Upper half of a touch guard over three live 400 A cable joints, 400 V, indoors. The joints must stay visible, and the guard must come off with the cables connected. 1,600 a year.

- Datum: x from the middle pole, y from the steel wall's rear face, z from the cores' plane.
- Terminal block: flange 3 thick, with a screw hole at x = 30, z = 34. Three cups, 33 wide and 52 high, reach y = 43.
- Blades: at x = -60, 0 and 60, 6 thick.
- Lugs: on the blades' right faces, 29 across, ending at y = 173.5. Cores of 240 mm² run on rearward.
- Lower half: meets this one at z = 0 and takes screws from above at x = -90 and 107, y = 110.
- Keep clear of a conduit (x = 87 to 101, out to y = 14), a bare neutral bar (x = -128 to -88, y = 40 to 46) and a socket above z = 52.
- Material must be self-extinguishing, class V0.

A lug 29 across cannot pass an outlet that fits its core, so the guard parts on the cores' plane. Each half has half of three 28 mm outlets. Clear V0 polycarbonate insulates and shows the joints, and injection moulding forms the cells in one shot.

The walls are 2.5 thick. Inside, the cover is 27 high, which clears the cups by 1, and it ends 20 behind the lugs. The lugs sit right of their blades, so the room is lopsided: 80 to the left and 97 to the right, 5 past the last lug. The right side widens only behind the conduit.

Two barriers, 1.6 thick at the roof, stand at x = -21 and 39, between one lug and the next blade's cup. They start at y = 38 and so reach 5 in between the cups.

A forked ear takes the flange's screw. Its slot is open at the top, so it forms in the mould's line of draw without a side core. Two side ears take the screws to the lower half.

The part in CadQuery (millimetres):

```python
"""Upper lug cover. Its forked ear is screwed to the terminal block's flange."""

import math
import cadquery as cq

BAY = 600  # width of the cut that opens the front, well past both sides
SHEET = 1.5
WEB = 50
MID_Y = 400  # this, WALL_Y, WALL_REAR and RISER_Y count from 451.5 in front of the part's y = 0
WALL_Y = MID_Y + WEB  # front face of the steel wall
WALL_REAR = WALL_Y + SHEET
SMALL_CLEAR = 4.5
SLIP = 0.2
DRAFT, LEAST_DRAFT = 1, 0.5
SKIN, ROOT = 2.5, 0.8  # the usual wall, and the radius in its inside corners
EAR = 3  # thickness of the terminal block's flange, on which the cover's front lies
POLE = 60
POLES = (-POLE, 0, POLE)
BLADE_LENGTH = 80
BLADE_HOLE_INSET = 15
COVER_SCREW = (-30, 34)
COVER_INSIDE = (160, 54)
COVER_WALL = SKIN
COVER_EAR = (14, 14)
BAR_THICK = 6
RISER_Y = 468
LUG_LONG, LUG_BARREL, LUG_OUTLET = 92, 29, 28  # DIN 46235, 240 mm2: from its hole to its end, and across; the outlet for its core
LUG_AXIS = (BAR_THICK + LUG_BARREL) / 2  # each lug lies on the right face of its blade
LUG_COVER_DEEP, LUG_COVER_RIGHT, LUG_COVER_STEP = RISER_Y - WALL_REAR + BLADE_LENGTH - BLADE_HOLE_INSET + LUG_LONG + 20, 97, (22, 40)  # inside
LUG_BARRIERS, LUG_BARRIER_THICK, LUG_BARRIER_FRONT = (-21, 39), 1.6, 38
LUG_COVER_SCREWS = ((-90, 110), (107, 110))
LUG_COVER_EAR = (18, 14)


def outline(*corners):
    """A polygon; a corner's third number is its radius."""
    wire = cq.Wire.makePolygon([cq.Vector(*corner[:2]) for corner in corners], close=True)
    for radius in sorted({corner[2] for corner in corners if len(corner) == 3}):
        spots = [corner[:2] for corner in corners if corner[2:] == (radius,)]
        wire = wire.fillet2D(radius, [v for v in wire.Vertices() if any(math.dist(v.toTuple()[:2], spot) < 1e-4 for spot in spots)])
    return cq.Sketch().face(wire)


def lug_cover_plan(wall):
    """Seen from above, with the steel wall's rear face at y = 0. It widens on the right behind the conduit."""
    half, right, rear, (near, far), corner = COVER_INSIDE[0] / 2 + wall, LUG_COVER_RIGHT + wall, LUG_COVER_DEEP + wall, LUG_COVER_STEP, 3 + wall
    return outline((-half, 0), (half, 0), (half, near - wall / 2, 5), (right, far - wall / 2, 5), (right, rear, corner), (-half, rear, corner))


def lug_cover_half():
    """Three cells for a 400 A feeder, split on the cores' plane, z = 0, so that the halves go on and come off with the cable in place."""
    high, wall = COVER_INSIDE[1] / 2, COVER_WALL
    barrier_rear = LUG_COVER_DEEP + wall
    barriers = (
        cq.Workplane("XY")
        .pushPoints([(x, (LUG_BARRIER_FRONT + barrier_rear) / 2) for x in LUG_BARRIERS])
        .rect(LUG_BARRIER_THICK, barrier_rear - LUG_BARRIER_FRONT)
        .extrude(high, taper=LEAST_DRAFT)
        .mirror("XY")
        .translate((0, 0, high))
    )
    room = (
        cq.Workplane("XY")
        .placeSketch(lug_cover_plan(0))
        .extrude(high, taper=DRAFT)
        .cut(barriers)
        .faces(">Z")
        .edges()
        .fillet(ROOT)
    )
    ears = (
        cq.Workplane("XY")
        .placeSketch(cq.Sketch().push(LUG_COVER_SCREWS).rect(*LUG_COVER_EAR).reset().vertices().fillet(1.5))
        .extrude(wall, taper=DRAFT)
    )
    outlets = (
        cq.Workplane("XZ", origin=(0, LUG_COVER_DEEP + wall, 0))
        .pushPoints([(x + LUG_AXIS, 0) for x in POLES])
        .circle(LUG_OUTLET / 2)
        .extrude(2 * wall)
    )
    front = cq.Workplane("XY").box(BAY, EAR, 2 * POLE, centered=(True, False, True))
    return (
        cq.Workplane("XY")
        .placeSketch(lug_cover_plan(wall))
        .extrude(high + wall, taper=DRAFT)
        .faces(">Z")
        .edges()
        .fillet(wall)
        .union(ears)
        .cut(room)
        .cut(outlets)
        .cut(front)
    )


(x, z), half, roof = COVER_SCREW, COVER_EAR[0] / 2, COVER_INSIDE[1] / 2 + COVER_WALL
tip, slot = z + SMALL_CLEAR, SMALL_CLEAR / 2
ear_plane = cq.Workplane("XZ", origin=(0, EAR + COVER_WALL, 0))
ear = ear_plane.placeSketch(
    outline((-x - half, roof), (half - x, roof), (half - x - SLIP, tip, 2), (SLIP - x - half, tip, 2))
    if x > 0
    else outline((x - half, roof), (x + half, roof), (x + half - SLIP, tip, 2), (x - half + SLIP, tip, 2))
).extrude(COVER_WALL) if False else ear_plane.placeSketch(
    outline((-x - half, roof), (half - x, roof), (half - x - SLIP, tip, 2), (SLIP - x - half, tip, 2))
).extrude(COVER_WALL)
fork = ear_plane.placeSketch(
    outline((-x - slot, z - slot, 2), (slot - x, z - slot, 2), (slot - x + SLIP, tip), (-x - slot - SLIP, tip))
).extrude(COVER_WALL)
screw_holes = cq.Workplane("XY").pushPoints(LUG_COVER_SCREWS).circle(SMALL_CLEAR / 2).extrude(COVER_WALL)

result = lug_cover_half().union(ear).cut(fork).cut(screw_holes)
```
